Two supports, one at each end, hold a tubular camera above a flat lid on an underwater vehicle. One design should serve both ends.

Take the tube's axis as datum. It lies 48 mm above the lid. Each end cap is a flat disc 48 mm across with M3 threads 14 mm above and below the axis, 6 mm deep. On one cap a cable gland, 11 mm across flats, stands out 12 mm aft of the axis. The lid has M3 threads 27 mm fore and aft of the axis, on a line 4 mm outboard of the cap's face; screws may enter them by 6 mm.

The camera weighs about 0.25 kg and must not twist when bumped. Fresh and sea water. The pair makes up the whole year's need.

A flat plate against each end cap can do the whole job, so I mill both brackets from 8 mm polycarbonate. It survives bumps and doesn't corrode next to the cap.

With the plate against the cap, the lid's screw line falls at the middle of its thickness. The foot screws therefore go straight down through the plate's edge and no bent flange is needed. The foot is 66 mm long and 8 mm high, so an M3 × 14 screw enters the lid by 6 mm. Its holes are 54 mm apart, which steadies the camera fore and aft.

Above the foot the plate narrows to 36 mm, which leaves the screw heads open to a key from above. The head is as wide as the cap, 48 mm, and rounded at the top. A 15 mm hole clears the gland's corners. It lies aft of the axis on both brackets, so one plate serves either end; on the cap without a gland the hole stays empty.

CAD program (build123d, mm):

```python
"""Camera bracket, drawn lying flat: the origin is on the tube's axis, in one face of the plate; x points aft and y up."""

import math
from build123d import *

SIDES = (-1, 1)  # fore and aft, or below and above the axis
UP = (Align.CENTER, Align.CENTER, Align.MIN)
CLEAR = {2: 2.4, 3: 3.4, 4: 4.5, 5: 5.5, 6: 6.6}
BOW_Z = 212
CLAMP_FOOT = 56
PLATE_T = 6
DECK_Z = BOW_Z + CLAMP_FOOT
DECK_TOP = DECK_Z + PLATE_T
BOX_H = 82
LID_T = 12
LID_TOP = DECK_TOP + BOX_H + LID_T
CAMERA_Z = 416
GLASS_D = 48
END_HOLES = [(0, s * 14) for s in SIDES]
CAMERA_GLAND_AT = (12, 0)
CAMERA_GLAND_HOLE = 15
BRACKET_T, BRACKET_FEET, BRACKET_FOOT = 8, 27, 8


def outline(corners):
    """A face through (x, y, r) corners, each rounded to r; a negative r is a chamfer."""
    ends = []
    for before, (x, y, *r), after in zip(corners[-1:] + corners, corners, corners[1:] + corners[:1]):
        at, r = Vector(x, y), r[0] if r else 0
        a, b = (Vector(*before[:2]) - at).normalized(), (Vector(*after[:2]) - at).normalized()
        half = math.radians(a.get_angle(b)) / 2
        back = r / math.tan(half) if r > 0 else -r
        ends.append((at + a * back, at + (a + b).normalized() * (r / math.sin(half) - r), at + b * back, r))
    edges = []
    for (start, middle, end, r), following in zip(ends, ends[1:] + ends[:1]):
        if r:
            edges.append(Edge.make_three_point_arc(start, middle, end) if r > 0 else Edge.make_line(start, end))
        edges.append(Edge.make_line(end, following[0]))
    face = Face(Wire(edges))
    return face if face.normal_at().Z > 0 else -face


def both_halves(half):
    """The corners of an outline that is symmetric about x = 0."""
    return half + [(-x, y, r) for x, y, r in reversed(half)]


def facing(at, way):
    """A place whose z points along way."""
    return Plane(at, z_dir=way).location


foot, reach = LID_TOP - CAMERA_Z, BRACKET_FEET + 6
with BuildPart() as bracket:
    with BuildSketch():
        add(outline(both_halves([(reach, foot, 1), (reach, foot + BRACKET_FOOT, 2), (18, foot + BRACKET_FOOT, 4), (18, -GLASS_D / 2, 4), (GLASS_D / 2, -14, 10), (GLASS_D / 2, GLASS_D / 2, 23)])))
        with Locations(*END_HOLES):
            Circle(CLEAR[3] / 2, mode=Mode.SUBTRACT)
        with Locations(CAMERA_GLAND_AT):
            Circle(CAMERA_GLAND_HOLE / 2, mode=Mode.SUBTRACT)
    extrude(amount=BRACKET_T)
    with Locations(*[facing((s * BRACKET_FEET, foot, BRACKET_T / 2), (0, 1, 0)) for s in SIDES]):
        Cylinder(CLEAR[3] / 2, BRACKET_FOOT, align=UP, mode=Mode.SUBTRACT)

result = bracket.part
```
